The air leaving a vacuum gripper's ejector is loud, and this piece muffles it inside a small plastic box. Take the centre of the box's base as datum. Air enters through a 12 mm hole in the floor at x = 42 mm. The floor is the gripper's aluminium profile. Two T-slots for the box's screws run along it at y = ±32 mm, with mouths 6.2 mm wide, and pass under the box's end walls into the open. It leaves through five slots in the roof, 3 x 36 mm each, at x = −8 to 24 mm and centred on y = −12 mm. Between floor and roof there is 18 mm, filled by two identical pieces, one on the other. The inlet hole must stay open. The air may carry cardboard dust and some moisture. 1,200 a year are needed.

The air has to pass through something porous between inlet and slots without being choked, so I use open-cell foam. It must be reticulated polyether foam with about 20 pores per inch: plain open-cell foam keeps skins across many of its pores and soon clogs with dust, and polyester foam decays in moisture.

Each pad is 10 mm thick, so that the box squeezes two of them from 20 to 18 mm. Two of 9 mm would just fill the height, with no squeeze: foam sheet varies by about 0.5 mm, and two thin pads would leave a 1 mm gap under the roof, through which air would slip over the top to the slots. At 10 mm, two thin pads still make 19 mm and are squeezed by 1 mm. A steel-rule die also cuts 10 mm foam with straighter edges than one 20 mm block.

In plan the pad is 56 x 48 mm, centred at (8, −12) under the slots. It reaches at least 6 mm beyond them on every side. Toward the inlet it ends at x = 36 mm, just where the 12 mm hole begins. Air therefore rises freely beside the foam, enters it from the sides and turns up to the slots. The shortest path through the foam is only 6 mm, at the slots' ends, and 10.5 mm from the inlet's side, against 18 mm straight up. What the sides give is area: about 200 mm of edge, 18 mm high, makes 3,600 mm² against the hole's 113 mm², so the air passes slowly and dust clogs the foam late.

The pad can't stop air that gets into the two T-slots in the floor. Each is 76 mm² in section, though the screws' nuts narrow it, so open slots would let much of the air out unmuffled. I therefore have both mouths covered, before the pads and the box go on, with 15 mm wide aluminium tape over the box's whole length of 114 mm, pierced only for the box's screws. The lower pad lies partly on one of the tapes, and is stuck to it as to the floor.

The 4 mm corners suit the die, and the flat faces take adhesive. Between the two pads it goes on in a few dots only, as a full film would shut the lower pad off from the slots.

The part in CadQuery (millimetres):

```python
"""Silencer pad."""

import cadquery as cq

SILENCER_PAD = (56, 48, 10)  # uncompressed; the box squeezes two layers of open-cell foam from 20 to 18 under the exhaust slots

result = (
    cq.Workplane("XY")
    .box(*SILENCER_PAD, centered=(True, True, False))
    .edges("|Z")
    .fillet(4)
    .translate((8, -12, 0))
)
```
